- Datum: the plate's underside and the motor's axis.
- Hangs a centrifuge's spindle motor between three rubber mounts, so that motor and rotor can sway together.
- Motor, from below: flange 130 mm across, M6 threads on a 110 mm circle at 0°, 90°, 180° and 270°. Its 60 mm nose passes upward.
- Mounts, from below: 25 mm across, tapped M6, on a 180 mm circle at 90°, 210° and 330°.
- A vibration switch rides on top: 44 × 20 × 12 mm, two M4 screws 32 mm apart.
- Room: 30 mm upward; posts stand 195 mm from the axis.
- Load: 14 kg in all, up to 5,000 rpm. The switch trips at 1 g of shaking. Motor torque peaks at 7 N m.
- 50 a year.

The plate must be stiff beside the rubber, so that the mounts do the yielding. A flat laser-cut ring in 5 mm mild steel does that, 210 mm across with a 60.5 mm hole for the nose.

Each mount carries 137 / 3 = 46 N. The one at 90° lies 35 mm from the nearest motor screw, the other two 50 mm. On a strip 40 mm wide that is at most 2,300 N mm over 167 mm³, or 14 MPa; 1 g of shaking does not bring it near the steel's limit. Motor torque adds 7 / 0.09 / 3 = 26 N sideways at each mount.

The outside diameter leaves 15 mm of metal beyond the mounts' centres. All M6 holes are 6.6 mm, since rotor and shaft are centred by the motor and not by this plate.

The switch sits at 270°, 85 mm out, midway between two mounts, on threads cut in the plate. Powder coat keeps rust off.

CAD program (CadQuery, mm):

```python
"""Motor plate."""

import cadquery as cq

CLEAR = {2.5: 2.7, 3: 3.4, 4: 4.5, 5: 5.5, 6: 6.6, 8: 9}
SPIN = dict(plate_t=5, motor_pcd=110, nose=60)
MOUNT = dict(pcd=180, plate=210)
IMBALANCE = dict(at=(0, -85), screws=32)

plate = (
    cq.Workplane("XY")
    .circle(MOUNT["plate"] / 2)
    .circle((SPIN["nose"] + 0.5) / 2)
    .extrude(SPIN["plate_t"])
    .faces(">Z").workplane(origin=(0, 0, 0))
    .polarArray(MOUNT["pcd"] / 2, 90, 360, 3)
    .hole(CLEAR[6])
    .faces(">Z").workplane(origin=(0, 0, 0))
    .polarArray(SPIN["motor_pcd"] / 2, 0, 360, 4)
    .hole(CLEAR[6])
    .faces(">Z").workplane(origin=(0, 0, 0))
    .center(*IMBALANCE["at"])
    .rarray(IMBALANCE["screws"], 1, 2, 1)
    .hole(4)
)

result = plate
```
